- Front cover of a sweeping robot, with its sensors, front light, bumper and charging contacts. The battery behind it slides out forward, so the cover must come off alone; 2,000 a year.
- Datum: floor under a 20 mm square crash tube, on the centre line; z up.
- Crash tube: underside at z 127, M5 nuts at x ±30, reached from below.
- Frame sides: outer faces x ±229, M4 nuts 145 behind the tube, z 355.
- Top cover's edge: z 417 at the front, falling to 414 at the cover's rear ends, 284 behind the tube; on 1 mm foam, squeezed to 0.7.
- Side panels: front edge from 130 behind the tube at z 142 to 162 behind it at z 391.5, then round a corner of radius 34.5 and level to the rear. Brush guards: upper edge from z 120 at the front to 121.5 at 60 behind the tube, then up to 140 at the panels. Gap to both 1.5; above the panels it opens to 3.5 at the cover's rear ends.
- Camera, 24.4 mm barrel, z 390; depth sensor, 24 × 41 window, z 333; both look up 20°.
- Corner sensors, 36 × 32 window, at x ±186, z about 215, turned 17° out and 9° down.
- Every sensor sits on foam, with its back 20 behind the cover's wall.
- Dock contacts: M4 studs at x ±25, z 194 and 229.
- Light bar: z 249 to 270, 280 wide at the bottom and 298 at the top; bonded in from behind.
- Bumper: covers z 122 to 154 at the front, and rises by about 20 toward its ends; its upper edge is bonded on, and held by five 4 mm rubber barbs at z 147, 85 apart. The 3 mm lead of its contact strip enters at x 205, z 134.
- IP54; knocks, sunlight.

So many seats in one shell call for a moulding, and PC-ABS takes knocks. Sunlight makes the plain grade brittle, so it must be a UV-stabilised one. The wall is 3 mm.

The mould opens toward the front. For draft, the cover's edge above the side panels rises by 2 toward the rear, which opens the gap there. All sensor windows run along that pull although the sensors look elsewhere, so none needs a slide. Behind them six bosses also stand in the pull, for brackets that hold the sensors against the inside. A pad brings the dock contacts forward on a flat face, and the light bar gets a seat of its own.

To come off alone, the cover hangs on four screws driven from outside. Two lugs, 18 mm wide and 3.2 thick, lie under the crash tube and take M5 screws from below. Two 3 mm lugs lie on the frame's sides; a 9 mm hole in the skin lets the screw and its key through. These holes lie across the pull and are drilled after moulding. Five 4.2 mm holes take the bumper's barbs.

CAD program (build123d, mm):

```python
"""Nose. The origin lies on the floor, on the centre line, 360 mm behind the middle of the crash tube; the nose points to -y, and z is up."""

import math
from bisect import bisect
from functools import cache
from itertools import accumulate
from build123d import *

CUT, KEEP = Mode.SUBTRACT, Mode.INTERSECT
SIDES = (1, -1)  # left, right


def sin(degrees):
    return math.sin(math.radians(degrees))


def cos(degrees):
    return math.cos(math.radians(degrees))


def tan(degrees):
    return math.tan(math.radians(degrees))


def on_x(x):
    """Sketch plane with the axes y, z; it faces +x."""
    return Plane.YZ.offset(x)


def on_y(y):
    """Sketch plane with the axes x, z; it faces the nose."""
    return Plane.XZ.offset(-y)


def on_z(z):
    return Plane.XY.offset(z)


def both(half):
    """A symmetric outline from its half at +u."""
    return [*half, *((-p[0], *p[1:]) for p in reversed(half) if p[0])]


def pairs(points):
    return [(side * p[0], *p[1:]) for p in points for side in SIDES]


def rect(u0, u1, v0, v1, radius=0):
    return [(u0, v0, radius), (u1, v0, radius), (u1, v1, radius), (u0, v1, radius)]


def centred(u, v, radius=0, at=(0, 0)):
    return rect(at[0] - u / 2, at[0] + u / 2, at[1] - v / 2, at[1] + v / 2, radius)


WALL, DRAFT, PIN_DRAFT = 3, 1.5, 0.6  # moulded covers
BOSS_D = 8.5
PILOT_D = 3.2
NOSE_LINES = [
    [(0, -379, 95), (90, -379, 95), (180, -379, 95), (235, -359, 95), (272, -312, 95), (286, -230, 95), (289, -150, 95), (292, -40, 95)],
    [(0, -379, 155), (90, -379, 155), (180, -379, 155), (235, -359, 157), (273, -312, 164), (288, -230, 180), (291, -150, 195), (294, -40, 212)],
    [(0, -344, 172), (90, -342, 173), (165, -335, 176), (214, -318, 181), (248, -285, 188), (265, -228, 201), (267, -150, 217), (270, -40, 238)],
    [(0, -354, 280), (90, -354, 280), (165, -351, 280), (213, -337, 274), (245, -294, 270), (260, -226, 270), (263, -150, 275), (266, -40, 280)],
    [(0, -347, 297), (90, -341, 299), (165, -327, 304), (208, -308, 310), (240, -275, 318), (257, -222, 322), (261, -150, 322), (264.5, -40, 322)],
    [(0, -296, 440), (90, -290, 440), (158, -277, 440), (199, -260, 440), (225, -240, 440), (243, -210, 440), (256, -150, 440), (262, -40, 440)]]
NOSE_BLENDS = (5, 4, 14, 5)
NOSE_TOP = [(-76, 413.5), (-420, 417.5)]
NOSE_EDGE = [(-420, 120), (-300, 123), (-232, 142), (-227, 182), (-224, 203), (-199, 393, 36), (-76, 395), *NOSE_TOP]
FASCIA, FASCIA_DEPTH = both([(218, 190, 6), (216, 277, 30)]), 2
LIGHT_BAR = both([(140, 249, 9), (149, 270, 2)])
LIGHT_SEAT_Y = -342.5
DOCK_PAD, DOCK_Y = both([(56, 177, 12), (80, 244, 2)]), -352
CONTACT_Z = (194, 229)
CONTACT_SCREWS = 50
CORNER_FLOOR = Plane((186, -328, 224), x_dir=(1, 0.3, 0), z_dir=(0.3, -1, -0.17))
CORNER_POCKET, CORNER_WINDOW = rect(-21, 21, -29, 33, 8), rect(-19, 19, -26, 8, 3)
RECESS_FLOOR = Plane((0, -321.5, 357), x_dir=(1, 0, 0), z_dir=(0, -cos(19.6), sin(19.6)))
RECESS = centred(37, 110, 18.4)
EYE_AT, EYE_D, RANGER = (0, 35), 27, centred(26, 43, 4, (0, -25))
NOSE_SCREW = (-215, 355)
NOSE_LUGS, NOSE_LUG = (30, -30), (18, 3.2)  # they are screwed to the crash tube from below, so that the nose comes off by itself
SENSOR_DEPTH = 20
SENSOR_FOOT = 10
CAMERA_BRACKET = (-50, 54)
CORNER_BRACKET = (-24, 30)
BUMPER_STUDS, BUMPER_STUD = [(x, 147) for x in (-170, -85, 0, 85, 170)], (4, 5.4)  # barbs that are pulled through the nose: neck and head
STRIP_LEAD = (205, 134)
SIDE_X = 226
PLATE = 3
SIDE_OUT = SIDE_X + PLATE
CRASH_TUBE = (20, 380)
CRASH_AT = (-360, 137)


def corners(points, grow=0.0):
    """The corners (u, v, radius) of an outline, anticlockwise and moved outward by grow."""
    if sum(a[0] * b[1] - b[0] * a[1] for a, b in zip(points, [*points[1:], points[0]])) < 0:
        points = points[::-1]
    out = []
    for k, p in enumerate(points):
        here = Vector(*p[:2])
        a, b = (here - Vector(*points[k - 1][:2])).normalized(), (Vector(*points[(k + 1) % len(points)][:2]) - here).normalized()
        here += Vector(a.Y + b.Y, -a.X - b.X) * (grow / (1 + a.dot(b)))
        out.append((here.X, here.Y, max(p[2] + math.copysign(1, a.cross(b).Z) * grow, 0.4) if len(p) > 2 and p[2] else 0))
    return out


def outline(points, plane=Plane.XY, grow=0.0):
    """A sketch of straight lines through the corners (u, v) or (u, v, radius)."""
    points, bends, edges = corners(points, grow), [], []
    for k, (u, v, radius) in enumerate(points):
        here = Vector(u, v)
        a, b = (Vector(*points[k - 1][:2]) - here).normalized(), (Vector(*points[(k + 1) % len(points)][:2]) - here).normalized()
        half = a.get_angle(b) / 2
        bends.append([here + a * (radius / tan(half)), here + (a + b).normalized() * (radius / sin(half) - radius), here + b * (radius / tan(half))] if radius else [here])
    for bend, after in zip(bends, [*bends[1:], bends[0]]):
        edges += [Edge.make_three_point_arc(*bend)] if len(bend) > 1 else []
        edges += [Edge.make_line(bend[-1], after[0])] if (bend[-1] - after[0]).length > 1e-5 else []
    return plane * Face(Wire(edges))


def discs(spots, diameter, plane=Plane.XY):
    return [plane * Face(Wire.make_circle(diameter / 2, Plane((*spot[:2], 0)))) for spot in spots]


def drafted(points, plane, depth, draft=DRAFT, grow=0.0):
    """A prism on an outline that narrows by the draft angle as it leaves the plane."""
    return Solid.make_loft([outline(points, plane, grow).outer_wire(), outline(points, plane.offset(depth), grow - abs(depth) * tan(draft)).outer_wire()], ruled=True)


def tapered(points, plane, start, end, draft=DRAFT, grow=0.0):
    """The same from one offset of the plane to another, true to the outline in the plane itself."""
    return drafted(points, plane.offset(start), end - start, draft, grow + math.copysign(1, start - end) * start * tan(draft))


def cones(spots, diameter, plane, depth, draft=PIN_DRAFT):
    """Bosses or core pins that narrow as they leave the plane."""
    return [Solid.make_cone(diameter / 2, diameter / 2 - abs(depth) * tan(draft), abs(depth), Plane(plane.from_local_coords(spot[:2]), z_dir=plane.z_dir * math.copysign(1, depth))) for spot in spots]


def stations(lines, step=20):
    """Sections at even steps across style lines, on curves that pass through the lines' points and never overshoot them."""
    keys = [[c for line in lines for c in line[k]] for k in range(len(lines[0]))]
    gaps = [sum(math.dist(line[k], line[k + 1]) for line in lines) / len(lines) for k in range(len(keys) - 1)]
    rates = [[(v - u) / h for u, v in zip(a, b)] for a, b, h in zip(keys, keys[1:], gaps)]
    slopes = [rates[0], *([2 * p * q / (p + q) if p * q > 0 else 0 for p, q in zip(a, b)] for a, b in zip(rates, rates[1:])), rates[-1]]
    run, out = [0, *accumulate(gaps)], []
    count = 2 * round(run[-1] / step / 2)
    for s in (run[-1] * i / count for i in range(count + 1)):
        k = min(bisect(run, s), len(gaps)) - 1
        t, h = (s - run[k]) / gaps[k], gaps[k]
        row = [(1 + 2 * t) * (1 - t) ** 2 * a + t * (1 - t) ** 2 * h * p + t * t * (3 - 2 * t) * b + t * t * (t - 1) * h * q for a, b, p, q in zip(keys[k], keys[k + 1], slopes[k], slopes[k + 1])]
        out.append([Vector(*row[j:j + 3]) for j in range(0, len(row), 3)])
    return out


def sunk(rows, depth):
    """The same sections, moved into the body square to its surface."""
    out = []
    for i, row in enumerate(rows):
        out.append([])
        for j, point in enumerate(row):
            along = rows[min(i + 1, len(rows) - 1)][j] - rows[max(i - 1, 0)][j]
            a, b = ((row[k + 1] - row[k]).cross(along).normalized() for k in (max(j - 1, 0), min(j, len(row) - 2)))
            out[-1].append(point + (a + b) * (depth / (1 + a.dot(b))))
    return out


def sculpted(rows, blends, back):
    """The body behind a surface that is lofted through the sections; each crease is rounded over its blend."""
    wires = []
    for row in rows:
        poles = [row[0], row[0] + (row[1] - row[0]) * 0.3]
        for before, point, after, blend in zip(row, row[1:], row[2:], blends):
            reach = [(other - point) * (1 / math.hypot((other - point).length / blend, 2.2)) for other in (before, after)]
            poles += [point + reach[0], point, point + reach[1]]
        poles += [row[-1] + (row[-2] - row[-1]) * 0.3, row[-1]]
        wires.append(Wire([Edge.make_bspline(poles, [0] * 3 + list(range(len(poles) - 2)) + [len(poles) - 3] * 3, 3)]))
    return Solid.extrude(Shell.make_loft(wires).face(), Vector(back))


def across(lines):
    """Style lines from the right side through the centre to the left, given from the centre outward."""
    return [[(-x, y, z) for x, y, z in line[:0:-1]] + line for line in lines]


def left_and_right(shape):
    return [shape, shape.mirror(Plane.YZ)]


def along(face, way, start, end):
    """A prism on a sketch that runs in a direction of its own, such as a mould's pull."""
    return Solid.extrude(face.translate(Vector(way) * start), Vector(way) * (end - start))


def common(skin, flesh, side=1):
    with BuildPart() as piece:
        add(skin)
        add(flesh, mode=KEEP)
        if side < 0:
            mirror(about=Plane.YZ, mode=Mode.REPLACE)
    return piece.part


@cache
def nose_body(depth=0):
    return sculpted(sunk(stations(across(NOSE_LINES)), depth), NOSE_BLENDS, (0, 450, 0))


def nose_outside(depth):
    """The nose with its dock pad, corner pockets and camera recess, so far under the surface."""
    with BuildPart() as nose:
        add(nose_body(depth))
        add(tapered(FASCIA, on_y(-340), -45, 20, -12, depth * 0.9).cut(nose_body(depth + FASCIA_DEPTH)), mode=CUT)
        add(drafted(DOCK_PAD, on_y(DOCK_Y + depth), -18, -30, -depth * 0.55))
        add(left_and_right(drafted(CORNER_POCKET, CORNER_FLOOR.offset(-depth), 22, -26, depth * 0.65)), mode=CUT)
        add(drafted(RECESS, RECESS_FLOOR.offset(-depth), 12, -45, depth * 0.4), mode=CUT)
    return nose.part


def sensor_back(face, spot=(0, 0)):
    """The plane of a bracket behind a window of the nose; its y runs the way in which the face leans back."""
    return Plane(face.from_local_coords((*spot, -WALL - SENSOR_DEPTH)), x_dir=Vector(0, 1, 0).cross(face.z_dir), z_dir=face.z_dir)


def sensor_lean(back):
    return back.z_dir.get_angle(Vector(0, -1, 0))


def bracket_path(back, span, foot):
    """A bracket lies on the sensor's back, and its two feet are bent square to the pull of the nose's mould."""
    (low, high), lean = span, sensor_lean(back)
    return [(high + foot * cos(lean), foot * sin(lean)), (high, 0), (low, 0), (low - foot * cos(lean), -foot * sin(lean))]


def bracket_feet(back, span):
    """Where its screws enter their bosses."""
    return [back.from_local_coords((0, *spot)) for spot in bracket_path(back, span, SENSOR_FOOT)[::3]]


LUG_SEAT, LUG_SCREWS = CRASH_AT[1] - CRASH_TUBE[0] / 2 - NOSE_LUG[1], [(x, CRASH_AT[0]) for x in NOSE_LUGS]
CAMERA_BACK, CORNER_BACK = sensor_back(RECESS_FLOOR), sensor_back(CORNER_FLOOR, (0, (CORNER_WINDOW[0][1] + CORNER_WINDOW[2][1]) / 2))


def sensor_bosses():
    return bracket_feet(CAMERA_BACK, CAMERA_BRACKET) + [Vector(side * foot.X, foot.Y, foot.Z) for side in SIDES for foot in bracket_feet(CORNER_BACK, CORNER_BRACKET)]


@cache
def nose_mould():
    lug = rect(SIDE_OUT, SIDE_OUT + 3, NOSE_SCREW[1] - 11, NOSE_SCREW[1] + 11)
    with BuildPart() as flesh:
        extrude(outline(NOSE_EDGE, on_x(0)), 320, both=True)
        add(room := nose_outside(WALL), mode=CUT)
        for x, y, z in sensor_bosses():
            add(cones([(x, z)], BOSS_D + 0.6, on_y(y - 40), -40))
            add(cored(room, [(x, z)], PILOT_D + 0.1, on_y(y)), mode=CUT)
        extrude(discs([STRIP_LEAD], 5, on_y(NOSE_LINES[0][0][1])), -12, mode=CUT)
        add(drafted(LIGHT_BAR, on_y(LIGHT_SEAT_Y), 12, -3, 3))  # seat of the light bar
        add([drafted(rect(x - NOSE_LUG[0] / 2, x + NOSE_LUG[0] / 2, LUG_SEAT, LUG_SEAT + NOSE_LUG[1]), on_y(CRASH_AT[0] + 8), 28, -0.5, -0.1) for x in NOSE_LUGS])
        extrude(discs(BUMPER_STUDS, BUMPER_STUD[0] + 0.2, on_y(NOSE_LINES[0][0][1])), WALL + 1, both=True, mode=CUT)
        add(left_and_right(drafted(lug, on_y(NOSE_SCREW[0] + 10), 85, -0.5, -0.18)))
        add(drafted(LIGHT_BAR, on_y(LIGHT_SEAT_Y), 16, 1, 0.4), mode=CUT)
        add(left_and_right(along(outline(CORNER_WINDOW, CORNER_FLOOR), (0, 1, 0), -1, 5)), mode=CUT)
        add([along(face, (0, 1, 0), -1, 5) for face in (outline(RANGER, RECESS_FLOOR), *discs([EYE_AT], EYE_D, RECESS_FLOOR))], mode=CUT)
        for z in CONTACT_Z:
            extrude(discs(pairs([(CONTACT_SCREWS / 2, z)]), 4.5, on_y(DOCK_Y)), 5, both=True, mode=CUT)
    return nose_outside(0), flesh.part


def cored(room, spots, diameter, plane, way=1, draft=0.5):
    """Core pins that reach from the plane to the level of the wall round the room."""
    pins = []
    for spot in spots:
        axis = Axis(plane.from_local_coords(spot), plane.z_dir * way)
        reach = max((point - axis.position).dot(axis.direction) for point, _ in room.find_intersection_points(axis))
        pins += cones([spot], diameter, plane, way * (reach + 0.4), draft)
    return pins


with BuildPart() as nose:
    add(common(*nose_mould()))
    for side in SIDES:  # drilled: the way to the screw, and its hole in the lug
        extrude(discs([NOSE_SCREW], 9, on_x(side * (SIDE_OUT + 8))), side * 30, mode=CUT)
        extrude(discs([NOSE_SCREW], 4.5, on_x(side * SIDE_OUT)), 5, both=True, mode=CUT)
    extrude(discs(LUG_SCREWS, 5.5, on_z(LUG_SEAT)), 5, both=True, mode=CUT)  # drilled

result = nose.part
```
